Where a servo's lead leaves its aluminium case, the gap has to be closed against dripping water and the lead protected from the edge. Take the floor of the seat in the case as z 0, outward positive.

The seat is 9.4 mm across and 1 mm deep. From its floor a 7.6 mm hole runs 1 mm inward to the inside of the case. A flat plate, 1.5 mm thick with a 7.6 mm hole, is screwed down on the case at z 1. The lead is round, braided and 6 mm thick, and is threaded through before the plate goes on. Users bend it in all directions, but a pull is taken elsewhere. Expect some grease and workshop dust. We build 1,200 servos a year.

One rubber part can seal on the case and on the lead if both are squeezed. The flange is 1.2 mm thick in a seat 1 mm deep, so the plate compresses it by a sixth. At 8.8 mm across it has room to spread in the 9.4 mm seat. The bore is 5.6 mm, which grips the 6 mm lead. That closes the gap round the lead but not the braid itself: alone, it would let water creep through the braid and between the wires into the case. So before the lead is threaded, soft neutral-cure silicone of the alkoxy kind is worked through the braid and between the wires over the 7.2 mm that lie in the grommet, which start 4.8 mm from the braid's inner end. It is wiped off to 6 mm across and left to cure. This silicone doesn't attack copper, and it stays soft, so the lead still gives in the bore.

A sleeve 1 mm long lines the hole inward, which keeps the braid off the metal. Outward, a boot runs 5 mm beyond the flange and tapers from 7.6 to 7.2 mm. About 3.7 mm of it stands clear of the plate and eases the bend.

Nitrile stands grease. The shape is fully round, so a simple press mould that parts under the flange, with a pin for the bore, is enough.

The model, in CadQuery:

```python
"""Grommet. The lead is filled with silicone where it lies in the bore."""

import cadquery as cq

PORT_WALL_X = 27.5
PORT_D = 7.6
CLAMP_SEAT_X = 29.5
FLANGE_D = 8.8
FLANGE_T = 1.2
FLANGE_SEAT = 1
BOOT_L, BOOT_TIP_D, GROMMET_BORE = 5, 7.2, 5.6


def turned(profile):
    """The round piece with this half section (radius, height)."""
    return cq.Workplane("XZ").polyline(profile).close().revolve(360, (0, 0, 0), (0, 1, 0))


def grommet_profile():
    """z = 0 is the floor of the flange's seat; the clamp squeezes the flange by a sixth."""
    inside, r = PORT_WALL_X - CLAMP_SEAT_X + FLANGE_SEAT, PORT_D / 2
    return [(GROMMET_BORE / 2, inside), (r, inside), (r, 0), (FLANGE_D / 2, 0), (FLANGE_D / 2, FLANGE_T), (r, FLANGE_T),
            (BOOT_TIP_D / 2, FLANGE_T + BOOT_L), (GROMMET_BORE / 2, FLANGE_T + BOOT_L)]


grommet = turned(grommet_profile())

result = grommet
```
